Please design the piece that joins chain, axle and wheel on a sewer crawler: six on each, 144 a year, running in grit and water. Distances are outward from the crawler's centre plane.

The chain is 1/2 × 1/8 inch, centred at 39.5, with plates 9.9 high; 11 teeth. Its pins are 3.6 thick and stick out to 44.6, the joining link's a little further. The pull is up to 177 N.

The axle has a cone, sloping 20° to the axis, from 11.95 at 47 down to a 10 mm seat, and a 3 mm key from 51 to 65 that stands 6.2 above the axis.

Inside, a fixed bearing housing ends close by: 28 diameter up to 42, then 23 up to 46.5. Grit must be kept from its seal.

The wheel is a plastic skate wheel with its face at 49: a 22 × 7 bearing seat, a 17 bore behind it, and eight spokes, 7.6 thick at the root, round a 28 hub. It takes up to 4 N m.

One turned piece of 303 does the three jobs, so no screwed joint has to carry the torque. Teeth and dogs are milled, and the keyway is broached.

The inner end is hollow and hoods the bearing housing with a 0.5 mm gap on every step. Filled with grease, this maze keeps grit from the seal.

Beside the teeth a 32 mm neck clears the chain's plates by at least 0.7. The 39 mm flange beyond it has to pass the chain's pins. They run no nearer the axis than 22.5 − 1.8 = 20.7, and the flange's radius is 19.5.

A plastic bearing seat can't carry torque, so eight dogs, 6 high, stand between the spokes with 0.2 play a side. The hub fills the 22 mm seat and centres the wheel; a 16 mm sleeve continues through the bore to 65.7 and covers the whole key.

The bore opens into the axle's cone, which seats the piece without shake.

The model, in CadQuery:

```python
"""Sprocket."""

from math import atan2, cos, degrees, hypot, pi, radians, sin, sqrt, tan
import cadquery as cq

BREAK, LEAD_IN = 0.3, 0.5  # chamfers
WHEEL_W = 24
WHEEL_Y = 61
SEAT_D = 22
SEAT_W = 7
SPOKES = 8
SPOKE_ROOT = 7.6
WHEEL_IN = WHEEL_Y - WHEEL_W / 2
HUB_FLANGE_D, HUB_FLANGE_T, HUB_SLEEVE_D, HUB_SLEEVE = 39, 4, 16, 9.7
DOG_BORE, DOG_H, DOG_PLAY = 30.6, 6, 0.2  # a dog on the sprocket's flange stands between each two spokes
AXLE_D = 10
BEARING_BORE = 12
LAND_D = BEARING_BORE - 0.05  # the seal's track, which the outer bearing passes without touching
SLIP = 0.03
CARTRIDGE_BODY_D = 28
SEAL_HOUSING_D = 23
CARTRIDGE_STEP = 42
CARTRIDGE_OUT = 46.5
MAZE = 0.5  # greased gap between the cartridge's stepped nose and the sprocket that hoods it
SHOULDER_Y = CARTRIDGE_OUT + MAZE
RAMP_ANGLE = 20  # the cone that opens the seal's lips on to their track, and on which the sprocket seats
KEY_W = 3
KEYWAY = 6.4
CHAIN_PITCH = 12.7
CHAIN_Y = 39.5
TEETH, TOOTH_T, TIP_D, GAP_R, TOOTH_TAPER = 11, 3, 50, 4, 0.5
PITCH_R = CHAIN_PITCH / 2 / sin(pi / TEETH)
SPROCKET_Y = CHAIN_Y - TOOTH_T / 2
SPROCKET_NECK_D = 32


def section(*outline):
    """Half section of a round piece, from (diameter, z) corners."""
    return cq.Workplane("XZ").polyline([(d / 2, z) for d, z in outline]).close()


def polar(r, angle):
    return r * cos(radians(angle)), r * sin(radians(angle))


def shaft_end(d, z, way):
    """Two corners of a chamfered end at z; way is the side on which the metal lies."""
    return [(d - 2 * LEAD_IN, z), (d, z + way * LEAD_IN)][::way]


def ramp(d):
    """The corner at this diameter on the cone between the seal's track and the wheel seat."""
    return d, SHOULDER_Y + (LAND_D - d) / 2 / tan(radians(RAMP_ANGLE))


def tooth_outline(teeth, pitch_r):
    """Teeth for 1/2 inch roller chain; each flank is struck from the next roller seat."""
    half, flank = 180 / teeth, CHAIN_PITCH - GAP_R
    root_x, root_y = pitch_r * cos(radians(half)), CHAIN_PITCH / 2 - GAP_R
    root_r, spread = hypot(root_x, root_y), degrees(atan2(root_y, root_x))
    tip_r = root_x + sqrt(flank**2 - (CHAIN_PITCH / 2) ** 2)
    wheel = cq.Workplane("XY", origin=(0, 0, SPROCKET_Y)).moveTo(*polar(root_r, half - spread))
    for i in range(teeth):
        tooth = (2 * i + 1) * half
        wheel = (
            wheel.radiusArc(polar(tip_r, tooth), -flank)
            .radiusArc(polar(root_r, tooth + spread), -flank)
            .radiusArc(polar(root_r, tooth + 2 * half - spread), GAP_R)
        )
    return wheel.close()


def rim(tip):
    """Corners of a chain wheel's rim, from its inner face outward; the tips are thinned to enter the chain."""
    return [(tip - 5, SPROCKET_Y), (tip, SPROCKET_Y + TOOTH_TAPER), (tip, SPROCKET_Y + TOOTH_T - TOOTH_TAPER), (tip - 5, SPROCKET_Y + TOOTH_T)]


HUB_FLANGE_Y, HUB_SEAT_TO, HUB_END = WHEEL_IN - HUB_FLANGE_T, WHEEL_IN + SEAT_W - 0.1, WHEEL_IN + SEAT_W + HUB_SLEEVE
SPROCKET_NECK = [(SPROCKET_NECK_D, SPROCKET_Y + TOOTH_T), (SPROCKET_NECK_D, HUB_FLANGE_Y)]
SPROCKET_HUB = [(HUB_FLANGE_D, HUB_FLANGE_Y), (HUB_FLANGE_D, WHEEL_IN), (SEAT_D - SLIP, WHEEL_IN), *shaft_end(SEAT_D - SLIP, HUB_SEAT_TO, -1), (HUB_SLEEVE_D, HUB_SEAT_TO), *shaft_end(HUB_SLEEVE_D, HUB_END, -1)]
SPROCKET_BORE = [(AXLE_D + 2 * BREAK, HUB_END), (AXLE_D, HUB_END - BREAK), ramp(AXLE_D), ramp(LAND_D)]
SPROCKET_HOOD = [(SEAL_HOUSING_D + 2 * MAZE, SHOULDER_Y), (SEAL_HOUSING_D + 2 * MAZE, CARTRIDGE_STEP + MAZE), (CARTRIDGE_BODY_D + 2 * MAZE, CARTRIDGE_STEP + MAZE), (CARTRIDGE_BODY_D + 2 * MAZE, SPROCKET_Y)]
DOG_GAP = SPOKE_ROOT + 2 * DOG_PLAY

tooth_gaps = (
    cq.Workplane("XY", origin=(0, 0, SPROCKET_Y))
    .circle(TIP_D)
    .extrude(TOOTH_T)
    .cut(tooth_outline(TEETH, PITCH_R).extrude(TOOTH_T))
)

dog_gaps = (
    cq.Workplane("XY", origin=(0, 0, WHEEL_IN))
    .polarArray(HUB_FLANGE_D / 2, 180 / SPOKES, 360, SPOKES)
    .rect(HUB_FLANGE_D / 2, DOG_GAP)
    .extrude(DOG_H)
)
dogs = (
    cq.Workplane("XY", origin=(0, 0, WHEEL_IN))
    .circle(HUB_FLANGE_D / 2)
    .circle(DOG_BORE / 2)
    .extrude(DOG_H)
    .cut(dog_gaps)
)

keyway = cq.Workplane("XY").box(KEYWAY, KEY_W, HUB_END, centered=(False, True, False))

sprocket = (
    section(*rim(TIP_D), *SPROCKET_NECK, *SPROCKET_HUB, *SPROCKET_BORE, *SPROCKET_HOOD)
    .revolve(360, (0, 0, 0), (0, 1, 0))
    .cut(tooth_gaps)
    .union(dogs)
    .cut(keyway)
)

result = sprocket
```
